Inboard half of a gearbox that drives one wheel of a small indoor robot. Datum: output axis in the parting plane; x towards the motor, y up, depth inboard; mm.

- Output journal: 5.4 across at x = 0, up to 8 N.
- Gear pin: 2 across, at x = 12, ending 8 deep and held by this half during assembly.
- A crown gear, 18 across, turns on the pin with its back 4.3 deep. A motor pinion pushes it inboard at x = 20.4, and it must not tilt.
- Largest gear on the output axis: radius 9.4.
- Motor: 20 across, 15 over its flats, front face at x = 25.8 with a bearing nose 6 across and 1.6 long, held by a strap with an eye 4.4 wide from x = 29.5.
- Two M3 through screws at x = 20.6, y = ±8.75 clamp the box between flat plates; this face is 9.4 deep.
- The other half must be located. Its two 2 mm tapping screws, at x = 22.8, y = ±4.8, reach 5.4 deep.
- 10,000 a year.

The half has to place two gear axes, a motor and a mating half, so it is one ABS moulding, open at the parting plane and drafted from there. Side walls are 1.2 mm and the floor 1.4 mm, which leaves about 0.6 mm round the largest gear.

The journal runs in a plain 5.6 mm hole. At 8 N on 5.4 x 1.4 mm it sees about 1 MPa.

A boss 3.7 mm high holds the pin, and its end is the crown gear's bearing face. The pinion pushes 8.4 mm off the pin's axis, so a 0.9 mm rib stands 0.05 mm behind the gear there and stops it tilting.

Two 1.8 mm pegs locate the other half. Their bosses are cored from outside to avoid thick plastic. The tapping screws cut their threads in 1.5 mm pilot holes.

An 11 mm neck holds the motor by its flats. The strap's hook stands on the neck, with a window beneath through which the mould's core forms its underside.

The model, in OpenSCAD:

```openscad
/* Gearbox case. The inboard half: it carries the gear pin and the pegs, and the screws cut their threads in it. The mesh presses the crown gear on the pin's boss. */

$fn = 96;
eps = 0.01;

SIDES = [-1, 1];  // below, above the axis
GEARBOX_H = 22.5;
M3_CLEAR = 3.2;
GEARBOX_W = 18.8;
GEARBOX_NOSE = -11.2;
GEARBOX_BACK = 25.8;
NECK_END = 36.8;
NECK_W = 17.4;
GEARBOX_CORNER_R = 2.5;
GEARBOX_EDGE_R = 0.5;
SIDE_WALL = 1.2;
FLOOR_WALL = 1.4;
DRAFT = 0.75;
CORE_DRAFT = 0.6;
ROOM_Z = GEARBOX_W / 2 - FLOOR_WALL;
MOUNT_X = 20.6;
MOUNT_PITCH = 17.5;
MOUNT_BOSS_D = 5.4;
CASE_SCREW_X = 22.8;
CASE_SCREW_PITCH = 9.6;
CASE_BOSS_D = 4;
CASE_PILOT_D = 1.5;
PEG_AT = [-8.4, 8.5];
PEG_D = 1.8;
PEG_L = 2.5;
PEG_BOSS_D = 3.8;
PEG_CORE = [1.8, 6];  // diameter, depth
MOUNTS = [for (side = SIDES) [MOUNT_X, side * MOUNT_PITCH / 2]];
CASE_SCREWS = [for (side = SIDES) [CASE_SCREW_X, side * CASE_SCREW_PITCH / 2]];
PEGS = [for (side = SIDES) [PEG_AT[0], side * PEG_AT[1]]];
PIN_D = 2;
PIN_BOSS_D = 4.4;
LUG_X = 29.5;
LUG_L = 3;
LUG_W = 4;
LUG_H = 2.4;
HOOK_L = 0.8;
HOOK_GAP = 1.3;
RUN_PLAY = 0.2;
LEAD_IN = 0.3;
PIN_PLAY = 0.05;
// backs the crown gear under its mesh, so that it cannot cock
THRUST_RIB_X = 19;
THRUST_RIB_T = 0.9;
THRUST_GAP = 0.05;
MODULE = 0.5;
SLOW_PINION = 16;
SLOW_WHEEL = 32;
PIN_X = MODULE * (SLOW_PINION + SLOW_WHEEL) / 2;
CROWN_Z = -4.3;
SHAFT_D = 5.4;
MOTOR_D = 20;
MOTOR_FLATS = 15;
MOTOR_NOSE_D = 6;

boss_z = -CROWN_Z;

function slope(angle) = tan(angle);

module at(places) {
    for (p = places) translate(p) children();
}

// Plan of the gear room, with rounded corners at the nose.
module gearbox_plan(inset, back) {
    hull() {
        for (side = SIDES)
            translate([GEARBOX_NOSE + GEARBOX_CORNER_R, side * (GEARBOX_H / 2 - GEARBOX_CORNER_R)])
                circle(GEARBOX_CORNER_R - inset);
        translate([back - 1, inset - GEARBOX_H / 2])
            square([1, GEARBOX_H - 2 * inset]);
    }
}

// A hole from z = 0 that narrows upward by the draft.
module cored_hole(small_d, depth) {
    translate([0, 0, -eps])
        cylinder(h = depth + eps, r1 = small_d / 2 + (depth + eps) * slope(CORE_DRAFT), r2 = small_d / 2);
}

// Half of a flat-sided cylinder along x, with draft on its ends.
module neck_block(d, flat, x0, x1, below = 0) {
    run = slope(DRAFT);
    intersection() {
        rotate([90, 0, 0])
            linear_extrude(2 * d, center = true)
                polygon([
                    [x0 - below * run, -below], [x1 + below * run, -below],
                    [x1 - flat * run, flat], [x0 + flat * run, flat]
                ]);
        translate([x0 - 1, 0, 0])
            rotate([0, 90, 0])
                cylinder(h = x1 - x0 + 2, d = d, $fn = 240);
    }
}

// The opening through which the mould reaches under the strap's hook.
module hook_window() {
    top = NECK_W / 2 + HOOK_GAP;
    x0 = LUG_X - HOOK_L - 0.4;
    rotate([90, 0, 0])
        linear_extrude(LUG_W + 0.4, center = true)
            polygon([[x0, -eps], [LUG_X, -eps], [LUG_X, top], [x0, top]]);
}

// A boss that widens upward by the draft, longer than the room at both ends.
module room_boss(d) {
    translate([0, 0, -1])
        cylinder(h = ROOM_Z + 2, r1 = d / 2 - slope(DRAFT), r2 = d / 2 + (ROOM_Z + 1) * slope(DRAFT));
}

// The room between the walls and bosses.
module gear_room() {
    back = GEARBOX_BACK - FLOOR_WALL;
    narrowing = ROOM_Z * slope(DRAFT);
    difference() {
        hull() {
            translate([0, 0, -eps])
                linear_extrude(eps) gearbox_plan(SIDE_WALL, back);
            translate([0, 0, ROOM_Z - eps])
                linear_extrude(eps) gearbox_plan(SIDE_WALL + narrowing, back - narrowing);
        }
        at(MOUNTS) room_boss(MOUNT_BOSS_D);
        at(CASE_SCREWS) room_boss(CASE_BOSS_D);
        at(PEGS) room_boss(PEG_BOSS_D);
        // the corners behind the bosses stay solid
        for (i = [0, 1])
            translate([0, 0, -1])
                linear_extrude(ROOM_Z + 2)
                    polygon([
                        MOUNTS[i], CASE_SCREWS[i],
                        [GEARBOX_BACK, CASE_SCREWS[i][1]],
                        [GEARBOX_BACK, SIDES[i] * GEARBOX_H / 2],
                        [MOUNT_X, SIDES[i] * GEARBOX_H / 2]
                    ]);
    }
}

// The drafted box, with its upper edge rounded.
module gearbox_block() {
    steps = 12;
    edge_z = GEARBOX_W / 2 - GEARBOX_EDGE_R;
    edge_inset = edge_z * slope(DRAFT) + GEARBOX_EDGE_R / cos(DRAFT);
    hull() {
        linear_extrude(eps) gearbox_plan(0, GEARBOX_BACK);
        for (i = [0 : steps]) {
            a = DRAFT + (90 - DRAFT) * i / steps;
            inset = edge_inset - GEARBOX_EDGE_R * cos(a);
            translate([0, 0, edge_z + GEARBOX_EDGE_R * sin(a) - eps])
                linear_extrude(eps) gearbox_plan(inset, GEARBOX_BACK - inset);
        }
    }
}

// Half of the gearbox's outer form, with the motor's neck and the strap's hook.
module housing_outside() {
    flat = NECK_W / 2;
    gearbox_block();
    neck_block(GEARBOX_H - 0.1, flat, GEARBOX_BACK - 1, NECK_END);
    rotate([90, 0, 0])
        linear_extrude(LUG_W, center = true)
            polygon([
                [LUG_X, flat - eps], [LUG_X + LUG_L, flat - eps],
                [LUG_X + LUG_L, flat + HOOK_GAP], [LUG_X + LUG_L / 2, flat + LUG_H],
                [LUG_X - HOOK_L, flat + LUG_H], [LUG_X - HOOK_L, flat + HOOK_GAP],
                [LUG_X, flat + HOOK_GAP]
            ]);
}

// What case and lid share; open at z = 0.
module housing_half() {
    seat_x = GEARBOX_BACK - MOTOR_FLATS / 2 * slope(DRAFT);
    difference() {
        housing_outside();
        gear_room();
        neck_block(MOTOR_D + 0.1, MOTOR_FLATS / 2 + 0.05, seat_x, NECK_END + 1, below = eps);
        hook_window();
        translate([GEARBOX_BACK - FLOOR_WALL / 2, 0, 0])
            rotate([0, 90, 0])
                cylinder(h = 2 * FLOOR_WALL, d = MOTOR_NOSE_D + 0.1, center = true);
        at(MOUNTS) cored_hole(M3_CLEAR - 0.1, GEARBOX_W / 2 + eps);
        cylinder(h = GEARBOX_W + 2 * eps, d = SHAFT_D + RUN_PLAY, center = true);
    }
}

// The case's peg bosses are cored from outside.
module peg_cores() {
    at(PEGS)
        translate([0, 0, GEARBOX_W / 2])
            rotate([180, 0, 0])
                cored_hole(PEG_CORE[0], PEG_CORE[1]);
}

module thrust_rib() {
    h = ROOM_Z - boss_z;
    hull()
        for (x = [THRUST_RIB_X, GEARBOX_BACK - FLOOR_WALL])
            translate([x, 0, boss_z + THRUST_GAP])
                cylinder(h = h, r1 = THRUST_RIB_T / 2, r2 = THRUST_RIB_T / 2 + h * slope(DRAFT));
}

module pin_boss() {
    h = ROOM_Z - boss_z;
    translate([PIN_X, 0, boss_z])
        difference() {
            cylinder(h = h + eps, r1 = PIN_BOSS_D / 2, r2 = PIN_BOSS_D / 2 + 0.1);
            translate([0, 0, -eps])
                cylinder(h = h + 3 * eps, d = PIN_D + PIN_PLAY);
            translate([0, 0, -eps])
                cylinder(h = 2 * LEAD_IN + eps, r1 = PIN_D / 2 + LEAD_IN + eps, r2 = PIN_D / 2 - LEAD_IN);
        }
}

module peg() {
    translate([0, 0, -PEG_L])
        rotate_extrude()
            polygon([
                [0, 0], [PEG_D / 2 - LEAD_IN, 0], [PEG_D / 2, LEAD_IN],
                [PEG_D / 2, PEG_L + eps], [0, PEG_L + eps]
            ]);
}

difference() {
    union() {
        housing_half();
        thrust_rib();
        pin_boss();
        at(PEGS) peg();
    }
    at(CASE_SCREWS) cored_hole(CASE_PILOT_D, ROOM_Z - 1);
    peg_cores();
}
```
